The tail of a survey drone comes off by hand for transport. This frame ends the body at that joint.

Datum: joint plane, and a centre point on it; x sideways, z up, depth forward, in mm.

- Body outline: half width 49, 50 above the centre and 45 below, with full, rounded corners. The body's skin starts at depth 8. Its foam spigot, 1.9 smaller all round, reaches back to depth 2.
- Tail's two M3 thumb screws: x ±54, z 0, reaching 4 deep.
- Tail's two guide pegs: 4.1 across, 11 long, at z ±24.
- Electrical socket on the centre: body 33 x 12 x 9.5; flange 4.2 deep, screws 41 apart; it needs 0.4 of float and is fitted from the joint side.
- Load: 27 N up or down, 210 behind the joint.
- Joined and parted at every outing; 1,000 a year.

The frame must hold screws, pegs and a socket in one true relation, and foam cannot. Injection-moulded nylon gives all of them in one piece and stands frequent use.

A 2 mm web lies on the joint plane. A rim, 1.8 mm thick and 8 mm deep, slips over the foam spigot and is flush with the body's skin, so the glue has 6 mm of overlap.

Two lugs stand outside the rim for the thumb screws. Their 4 mm holes take threaded inserts, because threads cut in nylon would wear. The tail load makes 5.7 N m. Over the 45 mm down to the lower edge that is 126 N, or 63 N on each screw.

The peg holes are 4.2 mm, a close fit that lines up the tail before the contacts meet. The socket sits in a recess 4.2 mm deep with two screw bosses behind. Its opening is 0.5 mm larger all round, so the socket can float.

The part in CadQuery (millimetres):

```python
"""Fuselage frame. It lies in the aircraft's coordinates: the brief's centre point is at (0, -717, 104), depth runs along +y, and z is up."""

import math
import cadquery as cq

HULL = [(318, 32, 63, 95, 127, 2, 2), (300, 45, 51, 94, 140, 2.2, 2.2), (262, 62, 37, 92, 158, 2.4, 2.7), (200, 80, 25, 90, 175, 2.5, 3.3),
        (130, 91, 18, 90, 186, 2.6, 3.9), (30, 96, 16, 95, 193, 2.6, 4.5), (-110, 97, 16, 98, 196, 2.5, 4.8), (-230, 96, 16, 98, 192, 2.5, 4.8),
        (-320, 94, 18, 98, 186, 2.5, 4.8), (-400, 86, 26, 99, 180, 2.4, 4.3), (-540, 69, 42, 101, 168, 2.4, 3.8), (-710, 49, 59, 104, 154, 2.6, 3.6),
        (-850, 41, 72, 104, 147, 2.5, 2.9), (-1000, 25, 86, 103, 137, 2.3, 2.3), (-1045, 19, 91, 102, 122, 2.1, 2.1),
        (-1062, 12, 95, 102, 112, 2, 2), (-1067, 5, 98, 102, 106, 2, 2)]
JOINT_Y, JOINT_BAND, JOINT_Z = -717, 8, 104  # the black ring where the tail cone comes off
JOINT_LUG_X, JOINT_LUG, JOINT_PEGS = 54, 4.5, (-24, 24)
GUIDE_HOLE = 4.2  # the pegs of the tail's joints enter well ahead of the contacts
RIB_WEB = 2
RIB_RIM = 1.8
COMBO = (33, 12, 9.5)
COMBO_SCREWS = 41
COMBO_SEAT = 4.2
COMBO_FLOAT = 0.4


def between(rows, count):
    """Rows at even steps, on curves that pass through the given ones without overshoot."""
    steps = [math.hypot(b[0] - a[0], max(abs(v - u) for u, v in zip(a[1:], b[1:]))) for a, b in zip(rows, rows[1:])]
    rates = [[(v - u) / h for u, v in zip(a, b)] for a, b, h in zip(rows, rows[1:], steps)]
    slopes = [rates[0], *([2 * p * q / (p + q) if p * q > 0 else 0 for p, q in zip(a, b)] for a, b in zip(rates, rates[1:])), rates[-1]]
    out = []
    for i in range(count):
        s, k = i * sum(steps) / (count - 1), 0
        while k < len(steps) - 1 and s > steps[k]:
            s, k = s - steps[k], k + 1
        t, h = s / steps[k], steps[k]
        out.append([(1 + 2 * t) * (1 - t) ** 2 * a + t * (1 - t) ** 2 * h * p + t * t * (3 - 2 * t) * b + t * t * (t - 1) * h * q
                    for a, b, p, q in zip(rows[k], rows[k + 1], slopes[k], slopes[k + 1])])
    return out


def row_at(rows, place):
    """The row at that place, on the straight line between its neighbours."""
    rows = sorted(rows)
    k = min(max(sum(r[0] <= place for r in rows), 1), len(rows) - 1)
    a, b = rows[k - 1], rows[k]
    return [u + (v - u) * (place - a[0]) / (b[0] - a[0]) for u, v in zip(a, b)]


HULL_LINES = between(HULL, 600)


def hull_row(y, wall=0):
    y, half, low, mid, top, above, below = row_at(HULL_LINES, y)
    return y, half - wall, low + wall, mid, top - wall, above, below


def hoop(y, half, low, mid, top, above, below):
    """A closed section of the fuselage."""
    fine, points = [], []
    for k in range(241):
        c, s = -math.cos(k * math.pi / 120), -math.sin(k * math.pi / 120)
        n, high = (above, top - mid) if s > 0 else (below, mid - low)
        r = (abs(c) ** n + abs(s) ** n) ** (-1 / n)
        fine.append((half * r * c, y, mid + high * r * s))
    for quarter in range(4):
        arc = fine[60 * quarter:60 * quarter + 61]
        run = [0]
        for a, b in zip(arc, arc[1:]):
            run.append(run[-1] + math.dist(a, b))
        points += [cq.Vector(*row_at([(s, *p) for s, p in zip(run, arc)], run[-1] * k / 6)[1:]) for k in range(6)]
    return cq.Wire.assembleEdges([cq.Edge.makeSpline(points, periodic=True, parameters=list(range(25)))])


face = cq.Workplane("XZ", origin=(0, JOINT_Y, JOINT_Z))


def drafted(width, height, floor, mouth, radius, draft=1, grow=0):
    """A prism that has this outline at floor and widens toward mouth, both measured from the mating face."""
    ends = (floor, grow), (mouth, grow + abs(mouth - floor) * math.tan(math.radians(draft)))
    sections = [
        cq.Sketch().rect(width + 2 * more, height + 2 * more).vertices().fillet(radius).reset().moved(cq.Location(cq.Vector(0, 0, level)))
        for level, more in ends
    ]
    return face.placeSketch(*sections).loft(ruled=True)


def joint_band(wall, start, end):
    """The outline of the tail joint less wall, between two distances ahead of it; it widens away from the joint."""
    return cq.Solid.makeLoft([hoop(JOINT_Y + d, *hull_row(JOINT_Y + 4, wall - abs(d) * 0.03)[1:]) for d in (start, end)], True)


def connector_well(wall=0):
    """The recess that a connector is screwed into from the mating face; with wall, its outside."""
    return drafted(COMBO_SCREWS + 8, COMBO[1] + 1.4, -COMBO_SEAT - wall, -0.5 if wall else 1, radius=4 + wall, grow=wall)


# the ring, its web and its lugs
frame = (
    cq.Workplane(obj=joint_band(0, 0, JOINT_BAND))
    .union(drafted(2 * (JOINT_LUG_X + JOINT_LUG), 2 * JOINT_LUG, 0, -JOINT_BAND, JOINT_LUG - 0.5))
    .cut(cq.Workplane(obj=joint_band(RIB_RIM, RIB_WEB, JOINT_BAND + 1)))
)
lug_holes = (
    face.workplane(offset=1)
    .pushPoints([(-JOINT_LUG_X, 0), (JOINT_LUG_X, 0)])
    .circle(4 / 2)
    .extrude(-(JOINT_BAND + 2))
)
frame = frame.cut(lug_holes)

# the seat of the connector
screws = [(x, 0) for x in (-COMBO_SCREWS / 2, COMBO_SCREWS / 2)]
bosses = (
    face.workplane(offset=-COMBO[2])
    .pushPoints(screws)
    .circle(4.8 / 2)
    .extrude(COMBO[2] - COMBO_SEAT - 1, taper=-0.6)
)
opening = face.rect(COMBO[0] + 2 * (COMBO_FLOAT + 0.1), COMBO[1] + 2 * (COMBO_FLOAT + 0.1)).extrude(-COMBO_SEAT - 2)
screw_holes = face.pushPoints(screws).circle(1.7 / 2).extrude(-COMBO[2])
frame = (
    frame.union(connector_well(1.4))
    .union(bosses)
    .cut(connector_well())
    .cut(opening)
    .cut(screw_holes)
)

# the holes for the guide pegs
guide_holes = (
    face.workplane(offset=1)
    .pushPoints([(0, z) for z in JOINT_PEGS])
    .circle(GUIDE_HOLE / 2)
    .extrude(-(RIB_WEB + 2))
)

result = frame.cut(guide_holes)
```
